The cage guards a quadcopter's camera in crashes and holds up the front of its top plate, 28 mm above the bottom plate. From the frame's centre on the bottom plate's top face, that 2 mm plate's bowed nose, 30 mm wide, ends at y -74; M3 screws enter from below at (0, -70) and (±10.7, -68), and from both ends at (±12, -26.5); the 20 mm wide camera pivots at y -58.2, z 11.8, tilts 0 to 40 degrees up, reaches 12.1 mm forward, and is held by a soft insert in each wall, with a 2.1 mm flange inside and a wedge-shaped spigot 12 mm long, 5.6 to 10 mm wide before it is pressed in, leaning back 20 degrees. On top, a 35 g action camera's mount sits on a 20 degree slope with an M3 cross screw at y -50, z 33.7, and the left wall takes an antenna clip in a 5 mm hole at y -36.5, z 18.4 and an M2 hole at y -38.2, z 7.2; 1,000 a year.

Posts, walls, camera window and sloping seat in one piece call for moulding, and PA6 is tough enough for repeated knocks. The mould has three slides: one from the front for the window, one from each side for the walls and their holes.

The side walls are 2.4 to 2.9 mm thick, with 0.8 degrees of draft inside. The front face lies some 74 mm from the centre at its foot. The window is 20 mm wide and 24 mm high, with ribs above and below that touch flat ground before the lens does. A rim hangs over the bottom plate's nose and guards its edge.

Two posts at the back carry the top plate. They are cored right through, which keeps the plastic even and makes the holes for threaded inserts at both ends, since M3 threads cut in nylon would wear. The seat is cored from below for the same even wall, and its cross screw runs into a short insert. Each side window has a flared scallop outside, which leaves the soft insert standing proud for the camera screws to squeeze.

The model, in build123d:

```python
"""Nose cage. z is measured from the ground that the quadcopter stands on, 5 mm below the bottom plate's top face."""

import functools
from math import cos, radians, sin, tan
from build123d import *

LOCK_HEAD = 3  # the quadcopter stands on screw heads this high, under its bottom plate
PLATE_T, ARM_T, DECK = 2, 4, 22
Z_FRONT = LOCK_HEAD
Z_ARM = Z_FRONT + PLATE_T
Z_REAR = Z_ARM + ARM_T
Z_DECK = Z_REAR + PLATE_T
Z_TOP = Z_DECK + DECK
M2_CLEAR, M3_CLEAR = 2.2, 3.2
POST_X = 12
POST_Y = -26.5
POSTS = [(POST_X, POST_Y), (-POST_X, POST_Y)]
NOSE_HOLES = [(0, -70), (10.7, -68), (-10.7, -68)]
NOSE_Y, NOSE_HALF, NOSE_BOW, NOSE_R, NOSE_CORNER = -74, 15, 4.8, 30, 3.5
M3_SINK = 6.8
CAGE_ROWS = [(Z_ARM, NOSE_Y, 14.9), (13, -73.6, 14.75), (22, -72, 14.55), (30, -69, 14.4), (40, -62.4, 14.2)]  # z, front, half width
CAGE_BACK, CAGE_FLARE, CAGE_DRAFT = -31.3, 0.42, 0.8
ROOF_FRONT, ROOF_SLOPE, ROOF_FLAT, SHOULDER = (-62, 38.6), 5.5, 10.5, 5
ROOM_ROWS, ROOM_BOW = [(Z_ARM - 1, -64.5, 12.4), (25, -64.2, 12.11), (33.3, -60.5, 12)], (8.5, 2.7)  # the front wall is hollowed for the camera between the inserts
WINDOW_HALF, WINDOW_Z, WINDOW_R, WINDOW_BACK, WINDOW_BLEND = 10.1, (11.3, 35.6), (7.5, 8.5), -58, 1.2
BUMPER_ROWS, BUMPER_BACK = [(Z_FRONT, 1.3), (3.6, 1.8), (Z_ARM, 1.9), (6.6, 1.75), (7.4, 1.1), (7.8, -0.3)], -65  # z, how far it stands out
BROW = [(0, 37.4, 0), (5, 37.3, -4), (9, 36.6, -17), (12, 35.2, -32), (13.9, 33.8, -40)]  # x, z, slope
CHIN = [(0, 10.3, 0), (5, 10.4, 4), (9, 11, 15), (12, 12.2, 30), (13.7, 13.4, 40)]
RIB_OUT, RIB_IN, RIB_TIP, RIB_ROOT = 2.1, 3.5, 1.15, 1.5
SEAT_FRONT, SEAT_ANGLE, SEAT_LENGTH, SEAT_HALF = (-57.3, 45.8), 20, 17, 11.4  # seat of the action camera's mount
SEAT_FOOT, SEAT_BLEND, SEAT_POCKET, SEAT_BOLT = 35, 1.2, (15, 11, -49.7), (-50, 38.7)
POST_INNER, POST_LAND = 7.7, 0.2
POST_OUTLINE = [(POST_INNER, -33, 0), (14.8, -33, 0), (16.9, -29, 3), (16.9, -22, 3.5), (POST_INNER, -22, 3.8)]
ROOM_BACK, SHUT_OFF = -30, 4  # the opening between the posts, at their tops, and the lean of faces where a mould's halves shut on each other
POST_DRAFT, POST_CORE_D = 0.3, (3.8, 3.2)
INSERT_D = 4
INSERT_L = 6
SEAT_CORES = [[(Z_TOP, 9.5, -60.2, -53.6), (42, 9.1, -56.4, -54.2)], [(Z_TOP, 9.5, -46.4, -43), (37.4, 9.3, -46.1, -43.4)]]  # z, half width, from y, to y
SILL_POCKETS, SILL_POCKET_D, SILL_POCKET_H = [(5.4, -69.8), (-5.4, -69.8)], 3.4, 3.8
SCALLOP_X = 13.4
PIVOT_Y = -58.2
PIVOT_Z = 16.8
TILT_MAX = 40
CAMERA_W = 20
SPIGOT_OUTLINE = [(-2.7, -2.7, 2), (9.1, -4.9, 2.5), (9.1, 4.9, 2.5), (-2.7, 2.7, 2)]
DIPOLE_AT = (19.3, -36.5, 23.4)
DIPOLE_LEAN = 23
CLIP_SCREW = (2.8, -11)
CLIP_HOLE = 5
BASED = (Align.CENTER, Align.CENTER, Align.MIN)


def outline(corners):
    with BuildSketch() as shape:
        with BuildLine():
            FilletPolyline(*[c[:2] for c in corners], radius=[c[2] for c in corners], close=True)
        make_face()
    return shape.sketch


def both_sides(half):
    return half + flipped([c for c in half if c[0]])


def flipped(corners):
    return [(-x, y, r) for x, y, r in reversed(corners)]


def drawn_in(corners, by):
    """An anticlockwise outline with every side moved inward."""
    points = [Vector(x, y) for x, y, _ in corners]
    inward = [Vector(a.Y - b.Y, b.X - a.X).normalized() for a, b in zip(points, points[1:] + points[:1])]
    moved = [p + (m + n) * (by / (1 + m.dot(n))) for p, m, n in zip(points, inward[-1:] + inward, inward)]
    return [(p.X, p.Y, c[2]) for p, c in zip(moved, corners)]


def grown(corners, by):
    return [(x, y, r + by) for x, y, r in drawn_in(corners, -by)]


def turned(x, y, angle):
    return x * cos(radians(angle)) - y * sin(radians(angle)), x * sin(radians(angle)) + y * cos(radians(angle))


def box_corners(x0, x1, y0, y1, r):
    return [(x0, y0, r), (x1, y0, r), (x1, y1, r), (x0, y1, r)]


def nose_outline(front, half, back, flare=0.0):
    wider = max(half - NOSE_HALF, 0)
    return outline(both_sides([(0, front - 1.5, NOSE_R), (half, front - 1.5 + NOSE_BOW + 0.7 * wider, NOSE_CORNER + wider), (half + flare, back, 0)]))


def cage_back(z):
    return CAGE_BACK + (Z_TOP - z) * tan(radians(CAGE_DRAFT))


def cage_front(x, z):
    (z0, y0, _), (z1, y1, _) = next(pair for pair in zip(CAGE_ROWS, CAGE_ROWS[1:]) if z <= pair[1][0])
    return y0 + (y1 - y0) * (z - z0) / (z1 - z0) + x * x / (2 * NOSE_R)


def rib_sections(path):
    section = outline([(-RIB_OUT, -RIB_TIP, 0.9), (RIB_IN, -RIB_ROOT, 0), (RIB_IN, RIB_ROOT, 0), (-RIB_OUT, RIB_TIP, 0.9)])
    stations = [(-x, z, -slope) for x, z, slope in path[:0:-1]] + path
    return [Plane((x, cage_front(x, z), z), (0, 1, 0), (cos(radians(slope)), 0, sin(radians(slope)))) * section for x, z, slope in stations]


@functools.cache
def cage_seat():
    """Seat for the action camera's mount."""
    y, z = SEAT_FRONT
    dy, dz = turned(SEAT_LENGTH, 0, -SEAT_ANGLE)
    with BuildPart() as seat:
        with BuildSketch(Plane.YZ):
            Polygon((y - (z - SEAT_FOOT) * tan(radians(SEAT_ANGLE)), SEAT_FOOT), (y + dy + 0.3, SEAT_FOOT), (y + dy, z + dz), (y, z), align=None)
        extrude(amount=SEAT_HALF + 0.25, both=True)
        draft(seat.faces().filter_by(Axis.X), Plane.XY.offset(SEAT_FOOT), 1.5)
        fillet([e for e in seat.edges() if abs(e.tangent_at().Z) > 0.5], 1.5)
        chamfer(seat.faces().sort_by(Axis.Z)[-1].edges(), 0.4)
    return seat.part


@functools.cache
def cage_skin():
    with BuildPart() as skin:
        loft([Plane.XY.offset(z) * nose_outline(front, half, cage_back(z), CAGE_FLARE) for z, front, half in CAGE_ROWS])
        start = NOSE_Y - 4
        roof = ROOF_FRONT[1] + (ROOF_FRONT[0] - start) * tan(radians(ROOF_SLOPE))
        with BuildSketch(Plane.XZ.offset(-start)):
            with BuildLine():
                Line((0, roof), (ROOF_FLAT, roof))
                TangentArc((ROOF_FLAT, roof), (ROOF_FLAT + SHOULDER, roof - SHOULDER), tangent=(1, 0))
                Polyline((ROOF_FLAT + SHOULDER, roof - SHOULDER), (ROOF_FLAT + SHOULDER, 0), (0, 0))
                mirror(about=Plane.YZ)
            make_face()
        extrude(amount=60, dir=(0, cos(radians(ROOF_SLOPE)), -sin(radians(ROOF_SLOPE))), mode=Mode.INTERSECT)
        add(cage_seat())
        fillet(skin.edges(Select.NEW), SEAT_BLEND)
        add(cage_window(), mode=Mode.SUBTRACT)
        fillet(skin.edges(Select.NEW), WINDOW_BLEND)
        # brow and chin ribs, bumper and the two posts
        loft(rib_sections(BROW))
        loft(rib_sections(CHIN))
        loft([Plane.XY.offset(z) * nose_outline(NOSE_Y - out, NOSE_HALF + out, BUMPER_BACK + out / 2) for z, out in BUMPER_ROWS], ruled=True)
        for corners in (POST_OUTLINE, flipped(POST_OUTLINE)):
            loft([Plane.XY.offset(Z_ARM) * outline(corners), Plane.XY.offset(Z_TOP) * outline(drawn_in(corners, POST_DRAFT))])
    return skin.part


@functools.cache
def cage_room():
    def back(z, half):
        """Along a post's front, and over its bevelled corner to the opening."""
        wall, y = cage_back(z) + 0.15, ROOM_BACK + (Z_TOP - z) * tan(radians(SHUT_OFF))
        x = POST_INNER + POST_LAND + POST_DRAFT * (z - Z_ARM) / (Z_TOP - Z_ARM)
        return [(half, wall, 0.6), (x + y - wall, wall, 1.5), (x, y, 0)]

    with BuildPart() as room:
        loft([Plane.XY.offset(z) * outline(both_sides([(0, front - ROOM_BOW[1], 14), (ROOM_BOW[0], front, 4), (half, front, 0), *back(z, half)]))
              for z, front, half in ROOM_ROWS], ruled=True)
        for rows in SEAT_CORES:
            loft([Plane.XY.offset(z) * outline(box_corners(-half, half, y0, y1, 1)) for z, half, y0, y1 in rows])
    return room.part


@functools.cache
def cage_window():
    def section(y):
        grow = (WINDOW_BACK - y) * tan(radians(CAGE_DRAFT))
        half, low, high = WINDOW_HALF - 0.1 + grow, WINDOW_Z[0] + 0.1 - grow, WINDOW_Z[1] + grow
        return Plane.XZ.offset(-y) * outline(both_sides([(half, low, WINDOW_R[0] + grow), (half, high, WINDOW_R[1] + grow)]))

    with BuildPart() as window:
        loft([section(WINDOW_BACK), section(NOSE_Y - 6)])
    return window.part


def clip_screw_place():
    y, z = turned(*CLIP_SCREW, -DIPOLE_LEAN)
    return DIPOLE_AT[1] + y, DIPOLE_AT[2] + z


def spigot_plane(side, x):
    return Plane((side * x, PIVOT_Y, PIVOT_Z), (0, sin(radians(TILT_MAX / 2)), cos(radians(TILT_MAX / 2))), (side, 0, 0))


with BuildPart() as cage:
    add(cage_skin())
    add(cage_room(), mode=Mode.SUBTRACT)
    add(cage_window(), mode=Mode.SUBTRACT)
    # the bumper hangs over the bottom plate's nose
    extrude(Plane.XY.offset(Z_ARM) * nose_outline(NOSE_Y - 0.1, NOSE_HALF + 0.1, BUMPER_BACK + 5), -PLATE_T - 1, mode=Mode.SUBTRACT)
    # pocket and cross bolt for the action camera's mount
    with BuildSketch(Plane.XY.offset(SEAT_FRONT[1])):
        with Locations((0, SEAT_POCKET[2])):
            RectangleRounded(*SEAT_POCKET[:2], 1.2)
    extrude(amount=Z_TOP - SEAT_FRONT[1], taper=1, mode=Mode.SUBTRACT)
    with Locations(Location((SEAT_HALF, *SEAT_BOLT), (0, 90, 0))):
        CounterSinkHole(M3_CLEAR / 2, M3_SINK / 2, SEAT_HALF, 90)
    with Locations(Location((-SEAT_HALF - 5, *SEAT_BOLT), (0, 90, 0))):
        Cylinder(INSERT_D / 2, SEAT_HALF, align=BASED, mode=Mode.SUBTRACT)
    # holes for the inserts; the posts are cored right through and the sill from below
    with Locations(*[(x, y, Z_ARM) for x, y in NOSE_HOLES]):
        Cylinder(INSERT_D / 2, INSERT_L + 1, align=BASED, mode=Mode.SUBTRACT)
    with Locations(*[Location((x, y, z), (flip, 0, 0)) for x, y in POSTS for z, flip in ((Z_ARM, 0), (Z_TOP, 180))]):
        Cone(INSERT_D / 2 + 0.04, INSERT_D / 2 - 0.04, INSERT_L + 0.5, align=BASED, mode=Mode.SUBTRACT)
        Cone(POST_CORE_D[0] / 2, POST_CORE_D[1] / 2, (Z_TOP - Z_ARM) / 2, align=BASED, mode=Mode.SUBTRACT)
    with Locations(*[(x, y, Z_ARM) for x, y in SILL_POCKETS]):
        Cone(SILL_POCKET_D / 2, SILL_POCKET_D / 2 - 0.15, SILL_POCKET_H, align=BASED, mode=Mode.SUBTRACT)
    # a window in each wall for the camera's soft insert, with a scallop round it
    for side in (1, -1):
        loft([spigot_plane(side, x) * outline(grown(SPIGOT_OUTLINE, by)) for x, by in ((CAMERA_W / 2, 0), (SCALLOP_X, 0), (SCALLOP_X + 2, 2))], ruled=True, mode=Mode.SUBTRACT)
    # holes for the dipole clip's fingers, between which the feed passes, and for its screw
    with BuildSketch(Plane.YZ):
        with Locations(DIPOLE_AT[1:]):
            Circle(CLIP_HOLE / 2)
        with Locations(clip_screw_place()):
            Circle(M2_CLEAR / 2)
    extrude(amount=NOSE_HALF + 1, mode=Mode.SUBTRACT)

result = cage.part
```
